Two grooved rollers shear a pasta sheet into ribbons. This one is turned by a hand crank and drives its partner through a gear.

Distances along the axis are from the middle between the side plates, crank side positive.

- Plates: inner faces at ±75 mm, 1.2 mm thick; bearing holes 13 mm at the crank, 8 mm at the other end.
- Partner: 15 mm away, 15.8 mm over its lands, 11.6 mm in its grooves. The grooves are 5.3 mm wide, centred at +2.6 mm and every 10.4 mm.
- Comb teeth 4.8 mm wide lift the ribbons out, 5.95 mm from this axis.
- Crank: 7 mm rod with two lugs, 10 mm across, 2.5 mm thick, 6 mm from its tip. The tip must stop at +74.5 mm; the socket's mouth is at +86.5 mm.
- Gear: from -77 to -82.8 mm, 8 mm bore with flats 6.5 mm apart. It must stay on.
- Torque: 2 N·m. Food contact, brushed clean.
- 100,000 a year.

Lands must enter the partner's grooves with little side room, so I turn the roller in one piece from lead-free C45 bar and chrome it. Its lands are 5.1 mm wide, 0.1 mm from the partner's on each side. At 15.8 mm across they overlap by 0.8 mm, enough to shear the sheet. The grooves go down to 11.6 mm, 0.15 mm clear of the comb.

The body is 149.6 mm long, with 0.2 mm at each plate. Both journals are 0.1 mm under their holes.

The crank-side journal, 12.9 mm across, holds the socket: a 7.2 mm bore 12 mm deep, with a chamfered mouth and two keyways 2.7 mm wide and 10.4 mm across. The keyways are broached 8.5 mm deep and run out into an 11 mm ring groove, which leaves room for the chips.

At the other end, two milled flats 6.4 mm apart drive the gear, and a 6 mm groove takes a clip that keeps it on.

The part in CadQuery (millimetres):

```python
"""Wide roller."""

import cadquery as cq

WIDTH = 150
SIDE = WIDTH / 2
RIM = 5
ROLLER_D, END_PLAY = 24.8, 0.2  # width of the cuts that make the gear's flats, and the gap at each plate
HALF = SIDE - END_PLAY
LEAD_IN = 0.5
BEARING = 13
PIN_BEARING = 8
PLAY = 0.1  # comes off each journal
SOCKET_X, SOCKET_D, SOCKET_DEPTH = 86.5, 7.2, 12
KEYWAY_SPAN, KEYWAY_W, KEYWAY_DEPTH = 10.4, 2.7, 8.5
CHIP_ROOM_D, CHIP_ROOM_W = 11, 2  # the groove that the keyways run out into
GEAR_X = 77
GEAR_W = 5.8
GEAR_FLATS = 6.5
CLIP_GROOVE = 6
CLIP_SLOT = 0.75
CLIP_X = GEAR_X + GEAR_W + 0.1
STUB_X = 85.5
CUTTER_D = 15.8
GROOVE_ROOT = 11.6
WIDE = 5.2
SHEAR_GAP = 0.1


def grooves(noodle):
    """Middles of a cutting roller's grooves."""
    count = int(HALF / noodle) + 1
    return [(k + 0.5) * noodle for k in range(-count, count) if k % 2]


def journal(d, start, end):
    """Corners of a journal with a chamfered end."""
    return [(d / 2, start), (d / 2, end - LEAD_IN), (d / 2 - LEAD_IN, end)]


GEAR_STUB = journal(PIN_BEARING - PLAY, HALF, STUB_X)
SOCKET_STUB = journal(BEARING - PLAY, HALF, SOCKET_X)

blank = [(r, -z) for r, z in GEAR_STUB[::-1]] + [(CUTTER_D / 2, -HALF), (CUTTER_D / 2, HALF)] + SOCKET_STUB
roller = (
    cq.Workplane("XZ")
    .polyline([(0, -STUB_X), *blank, (0, SOCKET_X)])
    .close()
    .revolve(360, (0, 0), (0, 1))
)

cutter_grooves = (
    cq.Workplane("XZ")
    .pushPoints([((GROOVE_ROOT + CUTTER_D) / 2, z) for z in grooves(WIDE)])
    .rect(CUTTER_D, WIDE + SHEAR_GAP)
    .revolve(360, (0, 0), (0, 1))
)
clip_groove = (
    cq.Workplane("XZ")
    .pushPoints([((CLIP_GROOVE + CUTTER_D) / 2, -CLIP_X - CLIP_SLOT / 2)])
    .rect(CUTTER_D, CLIP_SLOT)
    .revolve(360, (0, 0), (0, 1))
)

# Two flats for the gear
flats = (
    cq.Workplane("XY", origin=(0, 0, -STUB_X))
    .rarray(1, GEAR_FLATS - PLAY + RIM, 1, 2)
    .rect(ROLLER_D, RIM)
    .extrude(STUB_X - GEAR_X)
)
shaft = roller.cut(cutter_grooves).cut(clip_groove).cut(flats)

# Socket with its keyways and chip room
result = (
    shaft.faces(">Z")
    .workplane()
    .cskHole(SOCKET_D, SOCKET_D + 2 * LEAD_IN, 90, SOCKET_DEPTH)
    .faces(">Z")
    .workplane()
    .rect(KEYWAY_SPAN, KEYWAY_W)
    .cutBlind(-KEYWAY_DEPTH)
    .faces(">Z")
    .workplane(offset=-KEYWAY_DEPTH)
    .circle(CHIP_ROOM_D / 2)
    .cutBlind(-CHIP_ROOM_W)
)
```
